- An oval plate for the front of a lantern, to carry the owner's or a club's emblem.
- It lies on a tapered steel chimney. At the plate's centre the chimney is 84.7 mm across, and it narrows upward at 2.6 degrees a side.
- Two domed rivets hold it, with 4 mm shanks and 9 mm heads. They are at the height of the centre, 54 degrees round the chimney to each side.
- The emblem needs a clear oval field of 60 x 30 mm.
- The chimney is free for 50 mm above and below the centre.
- No load but handling and wiping; warm metal, damp air; it must stay bright.
- 20,000 a year, in a press shop.

The rivets lie 40 mm from the centre, measured round the chimney, so the oval is 95 mm long that way and 59 high.

A plain curved sheet would show every small dent. Embossing stiffens it and frames the emblem. The outer edge and an inner band lie on the chimney; between them a bead stands out by 0.4 mm, and so does the field in the middle. The field is about 68 x 37 mm on top, enough for the emblem.

The band is 9.75 mm wide at the ends of the oval, for the 9 mm rivet heads. There the plate bears directly on the chimney, so the rivets don't pull on hollow relief. The band's outer oval is 89 mm long, so it ends 44.5 mm from the centre; the heads reach 44.35 mm and lie wholly over the band. With an oval of 88 mm, each head would reach about 0.35 mm past the band, over the foot of the bead. The plate curves away there and would leave less than 0.1 mm, so setting a rivet could mark the bead.

The material is stainless steel 304, 0.5 mm thick. One stroke curves and embosses the blank, and trimming and piercing follow. The relief is shallow, with 25 degree sides, so the sheet stretches little. The holes are 4.2 mm.

The edge is trimmed square to the sheet. At the ends of the oval the plate has turned 64 degrees, so a cut straight from the front would leave a knife edge of about 25 degrees, which can cut a hand or catch a cloth. The ends are therefore trimmed from the side, and all edges are broken by 0.1 mm.

The model, in FreeCAD, which leaves out only the broken edges of the rivet holes:

```python
"""Nameplate, in its place on the chimney, which is called the bonnet here.

Z is the chimney's axis, pointing up; the plate's centre is at z = 176, on the -Y side.
"""

from math import cos, pi, radians, sin, tan

import FreeCAD as App
import Part
from FreeCAD import Vector

BONNET_D = 89.5
BONNET_Z = 123
TAPER = 2.6
NAME_RIVET = (4, 5, 9, 2)
RIVET_PLAY = 0.2
NAME_T, NAME_RELIEF, NAME_Z, NAME_RIVET_ANGLE = 0.5, 0.4, 176, 54
NAME_OVAL = (95, 59)  # round the bonnet, high
NAME_LANDS = [((110, 74), (94, 58)), ((89, 53.5), (69.5, 38.5))]  # edge and band lie on the bonnet; bead and field stand out
BAND_SLOPE = 25
BAND_WALL = NAME_T / sin(radians(BAND_SLOPE))
NAME_EDGE = 0.1  # broken edges


def turned(*corners):
    """A turned piece, from the (diameter, height) corners of its section."""
    points = [Vector(d / 2, 0, z) for d, z in corners]
    section = Part.Face(Part.makePolygon(points + points[:1]))
    return section.revolve(Vector(0, 0, 0), Vector(0, 0, 1), 360)


def bonnet_r(z):
    return BONNET_D / 2 - (z - BONNET_Z) * tan(radians(TAPER))


name_rivet_places = [
    App.Placement(Vector(0, 0, 0), App.Rotation(Vector(0, 0, 1), side * NAME_RIVET_ANGLE - 90))
    * App.Placement(Vector(bonnet_r(NAME_Z) + NAME_T, 0, NAME_Z), App.Rotation(Vector(0, 1, 0), 90 - TAPER))
    for side in (-1, 1)
]


def oval_points(size, lift, grow=0):
    """An oval wrapped round the bonnet, at a distance from it."""
    rows = [((size[0] / 2 + grow) * cos(k * pi / 12) / bonnet_r(NAME_Z), NAME_Z + (size[1] / 2 + grow) * sin(k * pi / 12)) for k in range(24)]
    return [Vector((bonnet_r(z) + lift) * sin(a), -(bonnet_r(z) + lift) * cos(a), z) for a, z in rows]


def closed_spline(points):
    """A smooth closed edge through the points."""
    curve = Part.BSplineCurve()
    curve.interpolate(Points=points, PeriodicFlag=True)
    return curve.toShape()


def ring(rims):
    """A ring round the plate's centre, from the (size, lift, grow) of its oval rims."""
    edges = [closed_spline(oval_points(*rim)) for rim in rims]
    faces = [Part.makeRuledSurface(a, b) for a, b in zip(edges, edges[1:] + edges[:1])]
    skin = Part.Compound(faces)
    skin.sewShape()
    return Part.makeSolid(skin.Shells[0])


def lands(grow=0):
    """The nameplate's sunk lands, as rings with sloped sides."""
    rings = []
    for outer, inner in NAME_LANDS:
        rings.append(ring([(size, lift, side * (grow + (lift - NAME_T) / tan(radians(BAND_SLOPE))))
                           for size, side, lift in ((outer, 1, -1), (outer, 1, 2), (inner, -1, 2), (inner, -1, -1))]))
    return rings


def trim():
    """The waste round the nameplate; it leaves an edge square to the sheet, broken on both faces."""
    low, high = NAME_EDGE, NAME_T - NAME_EDGE
    return ring([(NAME_OVAL, lift, grow)
                 for lift, grow in ((-1, 7), (2, 7), (2, high - 2), (high, 0), (low, 0), (-1, -1 - low))])


def sleeve(inner, outer):
    """A layer of the bonnet's taper, between two distances from it."""
    low, high = NAME_Z - NAME_OVAL[1], NAME_Z + NAME_OVAL[1]
    return turned(*[(2 * (bonnet_r(z) + d), z) for d, z in ((inner, low), (outer, low), (outer, high), (inner, high))])


outline = closed_spline([Vector(p.x, 0, p.z) for p in oval_points(NAME_OVAL, NAME_T, 2)])  # 2 mm over, for the trim
plate = Part.Face(Part.Wire([outline])).extrude(Vector(0, -BONNET_D, 0))
plate = plate.common(sleeve(0, NAME_T + NAME_RELIEF))
for land in lands():
    plate = plate.cut(sleeve(NAME_T, 1.2).common(land))

relief = sleeve(-0.2, NAME_RELIEF)
for land in lands(BAND_WALL):
    relief = relief.cut(land)
plate = plate.cut(relief).cut(trim())

for place in name_rivet_places:
    hole = Part.makeCylinder((NAME_RIVET[0] + RIVET_PLAY) / 2, 6, Vector(0, 0, -3))
    hole.Placement = place
    plate = plate.cut(hole)

result = plate
Part.show(result)
```
